This hollow shaft carries a motor's torque, 30 Nm at peak and up to 3,000 rpm, along a robot's forearm to a reducer, and 400 are needed a year. From the front end of the reducer's hub, the keyed 50 mm hub spans 0 to 68 mm, lip seals for 50 mm run at 72 to 80 and 1,100 to 1,108 mm, and the driving gear, bored 50.01 mm and keyed, spans 1,110 to 1,140 mm, where a bearing begins. A 25.4 mm shaft turns inside at another speed, steadied by a bearing 32 mm across at 185 to 189 mm that goes in from the front. The aluminium forearm grows 0.4 mm more than steel as it warms.

Torque hardly loads a tube this size: about 1.5 MPa. Whirling is the real test. On its own, over a span of 1.08 m, the tube whirls near 6,000 rpm; the shaft leaning on it inside lowers that, so I want this margin over 3,000.

C45 tube of 50.8 × 31.75 mm suits, sawn to 1,136 mm. The bore stays as bought except for the first 190 mm, opened to 32.02 mm for the steadying bearing.

The front is ground to 50.02 mm, tight in the hub. Behind it a 3 mm collar is left at the tube's own size. The rest is ground to 49.97 mm, so it slides in the gear as the forearm grows, and it stops 2 mm short of the bearing there. One hardening pass covers both seal tracks. Keyseats are 4 mm deep, the low form, which leaves 5 mm of wall under them.

CAD program (CadQuery, mm):

```python
"""A4 shaft. z runs from front to rear: the front end of the reducer's hub lies at z = -1030, and the shaft starts 2 mm behind it, at z = -1028."""

import cadquery as cq

FOREARM_LENGTH = 1500
WRIST_REDUCER_LENGTH = 50
FORK_END = 360
RING_LENGTH = 103
A4_SEAT = FORK_END + RING_LENGTH + WRIST_REDUCER_LENGTH
KEYS = {15: (5, 3, 2), 24: (8, 4, 3), 25: (8, 2.5, 2.5), 32: (10, 5, 3), 50: (14, 4, 2)}  # by shaft: width, depth in the shaft, height above it; DIN 6885, low form on tubes


def keyseat(shaft, middle, length):
    width, depth, _ = KEYS[shaft]
    return (
        cq.Workplane("YZ", origin=(shaft / 2 - depth, 0, middle))
        .slot2D(length, width, 90)
        .extrude(depth + 2)
    )


NESTED_SEAT = 110
SHAFT_EDGE = 0.25  # all that the wheel takes; the bores that the shafts enter have the lead-in
A4_FRONT = A4_SEAT - FOREARM_LENGTH - 41
A4_REAR = NESTED_SEAT - 2
STEADY = A4_FRONT + 183

result = (
    cq.Workplane("XZ")
    .polyline([
        # outside
        (50.02 / 2 - SHAFT_EDGE, A4_FRONT),
        (50.02 / 2, A4_FRONT + SHAFT_EDGE),
        (50.02 / 2, A4_FRONT + 67),
        (50.8 / 2, A4_FRONT + 67),
        (50.8 / 2, A4_FRONT + 70),
        (49.97 / 2, A4_FRONT + 70),
        (49.97 / 2, A4_REAR - SHAFT_EDGE),
        (49.97 / 2 - SHAFT_EDGE, A4_REAR),
        # inside
        (31.75 / 2 + SHAFT_EDGE, A4_REAR),
        (31.75 / 2, A4_REAR - SHAFT_EDGE),
        (31.75 / 2, STEADY + 7),
        (32.02 / 2, STEADY + 7),
        (32.02 / 2, A4_FRONT + SHAFT_EDGE),
        (32.02 / 2 + SHAFT_EDGE, A4_FRONT),
    ])
    .close()
    .revolve(360, (0, 0, 0), (0, 1, 0))
    .cut(keyseat(50, A4_FRONT + 33, 40))
    .cut(keyseat(50, 95, 20))
)
```
